The removable water tank of a mopping robot plugs onto a fixed fitting, which leads the water to a pump hose. Design that fitting. Distances run along the port's axis from the front face of the chassis wall, positive toward the tank.

- Chassis wall: PC-ABS, 2 mm thick, with a 5 mm hole. The fitting goes in from the front.
- Hose, on the front side: silicone, 2 mm bore, 3 mm outside.
- Tank valve, silicone: its throat is 3.7 mm across from 2.2 to 7.7, and its slit lips lie from 9.7 to 10.7. The fitting must open the lips, but seal in the throat first.
- The tank slides on by hand along the axis, up to 0.3 mm off centre, and may push the fitting forward with 10 N.
- Flow is 6 ml/min of water, with no more than 1,000 Pa to drive it.
- We need 1,000,000 a year.

The order of sealing and opening sets the nose. Its shank is 4.1 to 4.0 mm across, a squeeze of at least 0.15 mm a side in a centred throat. From 7.5 mm on it narrows to a slim tip that ends at 11.5, 0.8 mm past the lips. When the tip first meets the lips, the full shank is already 3.5 mm inside the throat. The tip is 2.9 mm across, which leaves 0.4 mm a side for a tank that is 0.3 mm off centre.

I mould it in ABS, which glues well to the PC-ABS wall. The glue must hold, because the tank pushes the 7 mm flange away from its seat. The hose stretches over a cone of 2.6 to 3.1 mm, without an undercut, so the mould simply parts at the flange. The bore widens from 0.8 to 1.0 mm to release its core pin, and costs less than 200 Pa at 6 ml/min.

The model, in CadQuery:

```python
"""Spigot. Its shank seals in the tank's valve before its tip parts the valve's lips."""

import cadquery as cq

GLUE = 0.06  # play of a glued seat


def turned(profile):
    """A profile (r, z) turned about z."""
    return cq.Workplane("XZ").polyline(profile).close().revolve(360, (0, 0), (0, 1))


def fitting_nose(seat_d, *nose):
    """Half section (r, z) of a fitting from its flange on; z = 0 is the flange's face."""
    return [(3.5, -1.5), (3.5, 0), (seat_d / 2, 0), (seat_d / 2, 2.2), *nose]


def hose_barb(bore):
    """Half section (r, z) of a barb for silicone hose of 2 mm bore."""
    return [(bore / 2, -6), (1.3, -6), (1.55, -1.5)]


fitting = turned([*hose_barb(0.8), *fitting_nose(5 - GLUE, (2.05, 2.2), (2, 7.5), (1.5, 9.5), (1.45, 11.5), (0.5, 11.5))])

result = fitting
```
